We need a member that carries wheel loads to the screen's foot inside a flat welded steel base; 600 a year, two per kiosk.

Datum: the member's middle, on the upper face of the bottom plate; y runs front to rear.
- The underside of the base's top sheet is 44 mm up. The part joins both sheets.
- Caster stems stand at x -18, y ±220. Their M12 weld nuts, 19 mm across flats and 10 mm high, sit on the plate.
- M8 screws with 16 mm washers come from below and clamp the foot above, at (-18, 0), (17, 0) and (-4, 52). On the kiosk's other side the part is turned half round, so there the last one falls at (-4, -52).
- The skirt's inside is at y ±238, with corners of radius 88 about (-8, ±150).

Worst load: 400 N up at one wheel, 240 mm from the middle. Indoor use; the base is coated after welding.

The load gives 400 N x 0.24 m = 96 N m at the middle, where two screw holes also weaken the section. A channel with its web up suits both jobs: the web lies under the top sheet and takes the screws, and the legs stand on the plate.

I laser-cut it from 3 mm S235, which welds readily to the base, and bend it to 72 mm wide and 44 mm high. With two 9 mm holes out of the web, the section modulus is about 2,800 mm³, so the stress is 34 MPa.

The width leaves a flat seat for the washers between the bends. The weld nuts' corners clear the nearer leg by 4 mm. At 430 mm long, the channel's ends stay just over 9 mm inside the skirt's rounded corners.

Four holes, with the rear one repeated in front, let one part serve both sides.

CAD program (CadQuery, mm):

```python
"""Base stiffener."""

import cadquery as cq

CLEAR = {2: 2.4, 3: 3.4, 4: 4.5, 8: 9}
BASE_D = 480
BASE_H = 50
BASE_T = 2
PLATE_T = 4
STIFFENER_X, STIFFENER_W, STIFFENER_L, STIFFENER_T = 318, 72, BASE_D - 50, 3
FOOT_LUG_X = 314
FOOT_SCREWS = [(s * x, y) for s in (-1, 1) for x, y in ((300, 0), (335, 0), (FOOT_LUG_X, 52))]
SIDES = (-1, 1)


def block(width, height, radius):
    """A bar along Y standing on z = 0, its two long top edges rounded."""
    return (
        cq.Workplane("XY")
        .box(width, STIFFENER_L, height, centered=(True, True, False))
        .edges("|Y and >Z")
        .fillet(radius)
    )


height = BASE_H - BASE_T - PLATE_T
places = sorted({(x - STIFFENER_X, s * y) for x, y in FOOT_SCREWS if x > 0 for s in SIDES})  # drilled for either side

channel = (
    block(STIFFENER_W, height, 2 * STIFFENER_T)
    .cut(block(STIFFENER_W - 2 * STIFFENER_T, height - STIFFENER_T, STIFFENER_T))
    .faces(">Z")
    .workplane(origin=(0, 0, height))
    .pushPoints(places)
    .hole(CLEAR[8])
)

result = channel
```
